The saddle carrier of a floor jack hangs on its lifting arm by this pin. The carrier's two legs are 6 mm plate, 133 mm over their outer faces. Just inside them are the arm's cheeks, also 6 mm, 119 mm over their outer faces. All four holes are 22 mm. The arm turns about 65 degrees on the pin at each lift, while the carrier need not turn on it. The full load is 26.7 kN, shared by both sides. Outside each leg a guide link sweeps across the pin's end, its inner face only 3.5 mm from the leg. The joint is never taken apart in service. One pin per jack makes 4,000 a year.

Each side shears the pin with 13.35 kN. At 21.7 mm diameter that is only 36 MPa. Leg and cheek centres are 7 mm apart, which adds 13,350 x 7 / 1,003 = 93 MPa of bending. Soft cold-heading steel C10C carries both, and it can be riveted.

Riveting suits the narrow gap. A nut or bolt head would foul the guide link, but a spun head 1 mm thick leaves 2.5 mm. The heads are 25 mm across and overlap the holes by 1.5 mm all round, enough to keep the pin in place, since the load runs across it and not along it.

The shank is 133 mm between heads, the carrier's full width, and plain throughout, with 0.3 mm of play in the holes so that it slides through all four plates before its ends are spun over. Each end has a shallow cone, 6 mm across and 1.5 deep.

The part in CadQuery (millimetres):

```python
"""Carrier pin."""

import cadquery as cq

PIN_D = 22
CARRIER_W = 133

PIN_HEAD = (25, 1)
DIMPLE = (6, 1.5)
d = PIN_D - 0.3
grip = CARRIER_W
head = PIN_HEAD
dimple = DIMPLE

end = grip / 2 + head[1]

result = (
    cq.Workplane("XZ")
    .moveTo(0, dimple[1] - end)
    .lineTo(dimple[0] / 2, -end)
    .lineTo(head[0] / 2, -end)
    .lineTo(head[0] / 2, -grip / 2)
    .lineTo(d / 2, -grip / 2)
    .lineTo(d / 2, grip / 2)
    .lineTo(head[0] / 2, grip / 2)
    .lineTo(head[0] / 2, end)
    .lineTo(dimple[0] / 2, end)
    .lineTo(0, end - dimple[1])
    .close()
    .revolve(360, (0, 0, 0), (0, 1, 0))
)
```
